Two angled M23 receptacles sit on top of a servo motor, and this piece carries them and closes the opening below. Take the middle of the opening as zero, with the shaft toward -y.

- Receptacles: centres at (-14, -12) and (14, 12) mm. Each has a 25.7 mm square base, 2.5 mm thick, with M3 x 6 screws on a 19.8 mm square. Its leads come up through a 17 mm bore, with a 19 mm O-ring round it.
- Motor cover: opening 51 x 46 mm, in a recess 74.6 x 58.6 mm. The cover's top slopes, so the recess is 1.9 mm deep at the shaft end and 1.3 mm at the other. An O-ring lies on a 55 x 52 mm line, and four M4 threads on 63 x 42 mm, which go through to the cover's inside.

Plugs are pushed and screwed on by hand. Coolant splashes the top, and the joint must also carry earth current. 6,000 a year.

A flat piece with no bends can be blanked, and the two 17 mm lead holes come out in the same die. I take aluminium 5052-H32, 74 x 58 mm, which leaves 0.3 mm all round in the recess.

The M3 screws set the thickness. At 4 mm the plate takes their threads directly: a 6 mm screw through a 2.5 mm base has 3.5 mm left to grip, and no nuts are needed inside. These holes go through within the sealed area, so the screws are set in thread sealant.

The four M4 holes lie outside the O-ring and are countersunk. The cover's threads below them open to its inside, so these screws are set in thread sealant too. Two of the 9 mm heads clear the receptacles' bases by only 0.15 mm. The underside stays flat and lies metal to metal on the cover, with its contact faces free of paint for the earth path.

CAD program (build123d, mm):

```python
"""Connector plate."""

from build123d import *

CLEARANCE = {3: 3.4, 4: 4.5, 5: 5.5}
LID = (74, 58)
LID_R = 4
LID_T = 4
LID_SCREWS = (63, 42)
SUNK_HEAD_D = 9  # ISO 10642 M4
STAGGER = (14, -12)  # the power connector from the plate's middle, with x counted toward -x; the signal connector lies opposite
BASE_SCREWS = 19.8
ELBOW_BORE = 17


def grid_of(width, height, x=0, y=0):
    return [(x + i * width / 2, y + j * height / 2) for i, j in ((1, 1), (-1, 1), (-1, -1), (1, -1))]


PORTS = [(-STAGGER[0], STAGGER[1]), (STAGGER[0], -STAGGER[1])]  # on the plate, seen from above with the shaft toward -y
PORT_SCREWS = [p for port in PORTS for p in grid_of(BASE_SCREWS, BASE_SCREWS, *port)]

with BuildPart() as plate:
    with BuildSketch():
        RectangleRounded(*LID, LID_R)
        with Locations(*PORTS):
            Circle(ELBOW_BORE / 2, mode=Mode.SUBTRACT)
        with Locations(*PORT_SCREWS):
            Circle(3 / 2, mode=Mode.SUBTRACT)
    extrude(amount=LID_T)
    with Locations(*[(x, y, LID_T) for x, y in grid_of(*LID_SCREWS)]):
        CounterSinkHole(CLEARANCE[4] / 2, SUNK_HEAD_D / 2, counter_sink_angle=90)

result = plate.part
```
